Rear half of a warehouse vehicle's body shell. It keeps hands and dust out and must slide off rearward for service.

Axes: x from the centre plane, y rearward from the wheel axle, z from the floor.

- Front half meets it near y 0.
- Posts with M5 threads: (±216, 325) with tops at z 245, (±225, 142) at z 307. They may stand 1 mm off.
- A turning, rising skirt at the centre, 475 mm across its screw heads.
- Wheels: 180 mm, axle at z 90, outer faces at x ±327, rising 8 mm.
- Bumper: top at z 49, sides at x ±327, end at y 457.
- Battery cables reach z 296.
- A plate passes over it at z 338.
- A separate rear panel needs an opening 566 mm wide, up to z 165.
- 400 a year.

A shell this large at 400 a year suits vacuum forming: one-sided tools, then routing and drilling. It is ABS, 3 mm thick, which forms and paints well.

The walls lean in by 10 mm between z 50 and 208, about 3.6 degrees, so the shell leaves its tool. A 45 degree shoulder leads to a flat at z 248, which lies on the lower posts. From there a deck rises to z 310, over the taller posts and the cables, and stays 28 mm under the passing plate.

The deck is cut to a 240 mm radius round the skirt, 2.5 mm clear of its screw heads. Each wheel arch has a radius of 96 mm about z 96, so 12 mm is free above the wheel for its 8 mm rise. A flared lip stiffens the cut.

Skirt opening and arches are both open at the seam, y 1.5, so the cover draws straight off to the rear. Its four holes are 7 mm for M5, which allows 1 mm each way.

The part in FreeCAD (millimetres):

```python
"""Rear cover."""

import math
import FreeCAD as App
import Part
from FreeCAD import Vector

HALF_W, NOSE, END_R, CORNER_R = 315, 445, 520, 30
HEM_Z, CREASE_Z, FLAT_Z, DECK_Z = 50, 208, 248, 310
LEAN, SHOULDER, WALL, BLEND, SEAM = 10, 40, 3, 8, 1.5
DECK_R, DECK_REAR_R, DECK_CORNER_R, DECK_LEAN, DECK_OPENING_R = 256, 325, 70, 3, 240
ARCH_R, ARCH_Z, LIP_X, FLARE_X, FLARE_R, FLARE_Z = 96, 96, 322, 290, 152, 62
OPENING_HALF = 283
OPENING_TOP = 165
OPENING_R = 5
SHORT_POSTS = [(216, 325), (-216, 325)]
LONG_POSTS = [(225, 142), (-225, 142)]
COVER_HOLE = 7


def polar(r, angle):
    return r * math.cos(math.radians(angle)), r * math.sin(math.radians(angle))


def level(z, points):
    return [Vector(x, y, z) for x, y in points]


END_CENTRE = END_R - NOSE
SKIRT_Z = HEM_Z - 20


def leaning(z):
    return LEAN * (z - HEM_Z) / (CREASE_Z - HEM_Z)


def end_y(x, inset):
    """How far the rounded end lies from the axle, at x."""
    return math.sqrt((END_R - inset) ** 2 - x**2) - END_CENTRE


def bowed(half, r, centre, corner, z):
    """Straight sides and ends of radius r, struck from beyond the axle, with rounded corners."""
    cx = half - corner
    rise = math.sqrt((r - corner) ** 2 - cx**2)
    cy = rise - centre
    angle = math.degrees(math.atan2(rise, cx))
    mx, my = polar(corner, angle / 2)
    tx, ty = polar(r, angle)
    edges = []
    for side in (1, -1):
        a, b, c, d, e, f, g, h = level(z, [(side * x, side * y) for x, y in [
            (half, -cy), (half, cy), (cx + mx, cy + my), (tx, ty - centre),
            (0, r - centre), (-tx, ty - centre), (-cx - mx, cy + my), (-half, cy)]])
        edges += [
            Part.LineSegment(a, b).toShape(),
            Part.Arc(b, c, d).toShape(),
            Part.Arc(d, e, f).toShape(),
            Part.Arc(f, g, h).toShape(),
        ]
    return Part.Wire(edges)


def plan(inset, z, corner):
    """The body's outline: straight sides and bowed ends."""
    return bowed(HALF_W - inset, END_R - inset, END_CENTRE, corner, z)


def deck_plan(inset, z):
    """The raised deck: square-shouldered behind."""
    return bowed(DECK_R - inset, DECK_REAR_R - inset, 0, DECK_CORNER_R - inset, z)


def arch(r, z, x, splay=4, tilt=0):
    """A round arch whose legs run down to the floor."""
    up = Vector(-tilt, 0, 1).normalize()

    def at(u, v):
        return Vector(x, u, 0) + up * v

    sx, sy = polar(r, splay)
    foot = sx + (z + sy) * math.tan(math.radians(splay))
    start, end = at(sx, z + sy), at(-sx, z + sy)
    left, right = at(-foot, 0), at(foot, 0)
    return Part.Wire([
        Part.Arc(start, at(0, z + r), end).toShape(),
        Part.LineSegment(end, left).toShape(),
        Part.LineSegment(left, right).toShape(),
        Part.LineSegment(right, start).toShape(),
    ])


def hull(t=0):
    """The solid under a cover's skin, t inside it."""
    slant = t * math.tan(math.radians(22.5))
    rows = [(leaning(SKIRT_Z) + t, SKIRT_Z), (leaning(CREASE_Z - slant) + t, CREASE_Z - slant), (LEAN + SHOULDER + slant, FLAT_Z - t)]
    body = Part.makeLoft([plan(inset, z, CORNER_R - t) for inset, z in rows], True, True)
    body = body.makeFillet(BLEND + WALL - t, [e for e in body.Edges if e.BoundBox.ZMin > CREASE_Z - 5 and e.BoundBox.ZLength < 1])

    deck = Part.makeLoft([deck_plan(t - 1, FLAT_Z - 20), deck_plan(t + DECK_LEAN, DECK_Z - t)], True, True)
    deck = deck.makeFillet(BLEND - t, [e for e in deck.Edges if e.BoundBox.ZMin > DECK_Z - t - 1])

    less = 0.3 * t
    flare = Part.makeLoft([
        arch(FLARE_R - less, FLARE_Z - less, FLARE_X - t),
        arch(ARCH_R + 4 - less, ARCH_Z - less, LIP_X + 1.5 - t, tilt=0.02),
    ], True, True)
    flare = flare.makeFillet(WALL + 1 - t, [e for e in flare.Edges if e.BoundBox.XMin > LIP_X - 10 and e.CenterOfMass.z > 1])

    return body.fuse([deck, flare, flare.mirror(Vector(0, 0, 0), Vector(1, 0, 0))]).removeSplitter()


shell = hull().common(Part.makeBox(3 * HALF_W, NOSE, DECK_Z, Vector(-1.5 * HALF_W, SEAM, HEM_Z)))
shell = shell.cut(hull(WALL))
shell = shell.cut(Part.makeCylinder(DECK_OPENING_R, 20, Vector(0, 0, DECK_Z - 10)))
for side in (1, -1):
    shell = shell.cut(Part.Face(arch(ARCH_R, ARCH_Z, side * FLARE_X, 0)).extrude(Vector(side * 50, 0, 0)))

opening = Part.makeBox(2 * OPENING_HALF, 150, 2 * OPENING_TOP, Vector(-OPENING_HALF, end_y(OPENING_HALF, 20), -OPENING_TOP))
opening = opening.makeFillet(OPENING_R, [e for e in opening.Edges if e.BoundBox.YLength > 1])
shell = shell.cut(opening)

for p in level(FLAT_Z, SHORT_POSTS) + level(DECK_Z, LONG_POSTS):
    shell = shell.cut(Part.makeCylinder(COVER_HOLE / 2, WALL + 1, p, Vector(0, 0, -1)))

result = shell.removeSplitter()
Part.show(result)
```
